The 10.1 kg battery of a spraying drone drops in from above and rests on rails. This part stops it from jumping out, and lets go when a thumb pushes it.

Heights are from the frame's rim; y runs outward from the aircraft's middle, in mm.
- It is screwed to an upright end face of the frame, 5.5 thick, with two M4 at y=148 and 160, height -65.
- The battery has a shoe that passes in front of this face: its side is at y=129.6, its top at +4.
- A beam's inner side is at y=175.
- The battery must click in without a hand on the catch.
- Opening force: 15 N at most.
- A bounce may lift the battery with 1 g net, 99 N.
- Gloves, dirt, spray, many changes a day.
- 20,000 a year.

A spring, a pivot and a hook would be three pieces to clog with dirt. One springy moulding in PA6-GF30 does all their work, and it is moulded on its flat back.

The blade is 3 mm thick and 12 mm wide, and rises 59 mm from its foot to the barb. The barb reaches 3 mm over the shoe. To clear it, the blade bends with a strain of 3 x 3 x 3 / (2 x 59²) = 0.4%, low enough for many changes a day, and needs about 7 N at 6 GPa. The long blade is what keeps both low.

The barb's underside is flat, so the shoe doesn't wedge it aside. But 99 N pulls inboard of the blade's middle. That is only about 23 MPa, yet it bends the barb outward by 2 to 4 mm, depending on where the shoe bears, against a hold of 3 mm, so whether it holds must be tested. The barb sits just under 1 mm above the shoe, so it always snaps home. Above it a slope lets the descending battery push the blade aside, and the same tip is where the thumb presses outward. The foot runs sideways to its two screws and stops short of the beam.

The model, in build123d:

```python
"""Battery catch. A springy blade whose barb clicks over the battery's right shoe; a thumb pushes it outward."""

from math import atan2, copysign, cos, radians, tan
from build123d import *

CATCH_Y = 130.2
CATCH_T = 3
CATCH_W = 12
CATCH_ROOT = -54
CATCH_FOOT = -72
CATCH_SCREWS = [(148, -65), (160, -65)]
X = Vector(1, 0, 0)
Z = Vector(0, 0, 1)


def rounded(corners, inset=0):
    """The corners (x, y, radius) of a polygon, anticlockwise and moved in by inset: each a point, or an arc's start, middle and end."""
    if sum(a[0] * b[1] - a[1] * b[0] for a, b in zip(corners, [*corners[1:], corners[0]])) < 0:
        corners = corners[::-1]
    points, out = [Vector(c[0], c[1]) for c in corners], []
    for k, corner in enumerate(corners):
        u, v = (points[k] - points[k - 1]).normalized(), (points[(k + 1) % len(points)] - points[k]).normalized()
        turn = atan2(u.cross(v).Z, u.dot(v))
        inward = Z.cross(u + v).normalized()
        p = points[k] + inward * (inset / cos(turn / 2))
        if len(corner) < 3 or not corner[2]:
            out.append([p])
            continue
        r = max(corner[2] - inset * copysign(1, turn), 0.5)
        run = r * abs(tan(turn / 2))
        out.append([p - u * run, p + inward * copysign(r / cos(turn / 2) - r, turn), p + v * run])
    return out


def outline(corners, inset=0):
    """A sketch: the polygon with rounded corners."""
    parts, edges = rounded(corners, inset), []
    for here, ahead in zip(parts, [*parts[1:], parts[0]]):
        if len(here) == 3:
            edges.append(Edge.make_three_point_arc(*here))
        if (ahead[0] - here[-1]).length > 1e-6:
            edges.append(Edge.make_line(here[-1], ahead[0]))
    return Face(Wire(edges))


def oblong(x0, x1, y0, y1, r=0):
    return [(x0, y0, r), (x1, y0, r), (x1, y1, r), (x0, y1, r)]


def tapered(corners, z0, z1, angle=1.5, inset=0):
    """The outline at z0, drawn to z1 with draft."""
    solid = Solid.extrude_taper(outline(corners, inset), Z * abs(z1 - z0), angle)
    return Pos(0, 0, z0) * (solid if z1 > z0 else solid.mirror(Plane.XY))


def rod(d, at, way, length, angle=0):
    """A round boss or hole, d across at its start; angle is its draft."""
    plane = Plane(Vector(at), z_dir=Vector(way))
    return Solid.make_cone(d / 2, d / 2 - length * tan(radians(angle)), length, plane) if angle else Solid.make_cylinder(d / 2, length, plane)


def cut(*tools):
    add(list(tools), mode=Mode.SUBTRACT)


y, back, end = CATCH_Y, CATCH_Y + CATCH_T, CATCH_SCREWS[1][0] + 7
blade = [(y, CATCH_FOOT), (back, CATCH_FOOT), (back, CATCH_ROOT - CATCH_T, 1), (end, CATCH_ROOT - CATCH_T), (end, CATCH_ROOT), (back, CATCH_ROOT, 2),
         (back, 4, 2), (back - 1.2, 8, 2), (back + 4, 21, 1), (y + 4, 22, 1), (y - 3.6, 5.8), (y - 3.6, 4.8), (y, 4.8, 0.5)]
with BuildPart() as part:
    add([Plane.YZ * tapered(blade, 0, -CATCH_W, 0.6), Plane.YZ * tapered(oblong(y, end, CATCH_FOOT, CATCH_ROOT), 0, -CATCH_T, 0.6)])
    cut(*(rod(4.5, (0, *at), -X, CATCH_T) for at in CATCH_SCREWS))

result = part.part
```
